- Job: one sheet of the stator core of a six-pole servo motor. It carries the alternating flux and holds the winding.
- Inside it turns a rotor of 100.6 mm diameter; the running gap must be 0.6 to 0.8 mm.
- Outside, an aluminium housing with a 164.9 mm bore near both ends of the core is shrunk on, 0.1 mm tight. Between these two lands, epoxy fills a gap of 0.15 mm and sets at 140 °C, so the joint stays tight although the hot housing outgrows the 0.1 mm.
- Winding: 36 slots, 10 degrees apart. Each takes 63 round wires of 1.12 mm (62 mm² of copper, at most half of the room left for it), a 0.3 mm liner all round and a 1.7 mm closing strip. Wires are fed in from the bore.
- Flux: 14 µWb a pole for each millimetre of core length, about 0.4 T at the peak of the wave in the gap, up to 150 Hz.
- The sheets must become one rigid core without anything standing out past the outside diameter.
- Up to 140 °C.
- 900,000 a year.

At 900,000 a year the sheet comes from a progressive die. At 150 Hz, 0.5 mm M400-50A keeps the iron loss modest at an ordinary price.

The bore is 102, for a gap of 0.7, and the outside is 165. Teeth are parallel and 3 wide, so their flux density stays even: 0.4 x 8.9 / 3 = 1.2 T, with 8.9 the slot pitch at the bore. The slots widen outward from radius 52 to 72. Liner and strip leave about 129 mm² for the wires, so copper fills 48%.

Behind the slots, 10.5 of yoke carries half a pole's flux at 7 / 10.5 = 0.67 T. The 2.5 mouth passes single wires and leaves tooth tips that hold the liner and strip. Slot bottoms have a 2 mm radius.

Six half-round notches of radius 1.5 take weld seams below the outside diameter. Each lies behind a tooth, where the yoke is deepest.

The model, in build123d:

```python
"""Stator lamination."""

from math import radians, tan
from build123d import *

CAST_DRAFT = 2
SHEET = 0.5
STATOR_D = 165
STATOR_BORE = 102
SLOTS, TOOTH_W, SLOT_MOUTH, SLOT_FROM, SLOT_TO, SLOT_R = 36, 3, 2.5, 52, 72, 2
WELD_NOTCHES, WELD_NOTCH_R = 6, 1.5


def lean(height, angle=CAST_DRAFT):
    return height * tan(radians(angle))


def outline(corners, plane=Plane.XY):
    """A closed sketch through corners (x, y) or (x, y, corner radius)."""
    if sum(a[0] * b[1] - a[1] * b[0] for a, b in zip(corners, [*corners[1:], corners[0]])) < 0:
        corners = corners[::-1]
    with BuildSketch(plane) as sketch:
        Polygon(*[c[:2] for c in corners], align=None)
        for radius in sorted({c[2] for c in corners if len(c) > 2}):
            spots = [Vector(c[:2]) for c in corners if len(c) > 2 and c[2] == radius]
            fillet([v for v in sketch.vertices() if any((Vector(v) - s).length < 1e-4 for s in spots)], radius)
    return sketch.sketch


def slot_side(r):
    """Half the slot's width at a radius: the teeth are parallel."""
    return lean(r, 180 / SLOTS) - TOOTH_W / 2


def slot_corners(start, inset=0):
    end = SLOT_TO - inset
    side = [(start, slot_side(start) - inset), (end, slot_side(end) - inset, SLOT_R - inset)]
    return [*side, *[(c[0], -c[1], *c[2:]) for c in side[::-1]]]


def slot_punch():
    mouth = [(STATOR_BORE / 2 - 1.5, SLOT_MOUTH / 2), (SLOT_FROM, SLOT_MOUTH / 2)]
    return [*mouth, *slot_corners(SLOT_FROM), *[(x, -y) for x, y in mouth[::-1]]]


with BuildPart() as lamination:
    with BuildSketch():
        Circle(STATOR_D / 2)
        Circle(STATOR_BORE / 2, mode=Mode.SUBTRACT)
        with PolarLocations(0, SLOTS, 180 / SLOTS):
            add(outline(slot_punch()), mode=Mode.SUBTRACT)
        with PolarLocations(STATOR_D / 2, WELD_NOTCHES, 180 / WELD_NOTCHES):
            Circle(WELD_NOTCH_R, mode=Mode.SUBTRACT)
    extrude(amount=SHEET)

result = lamination.part
```
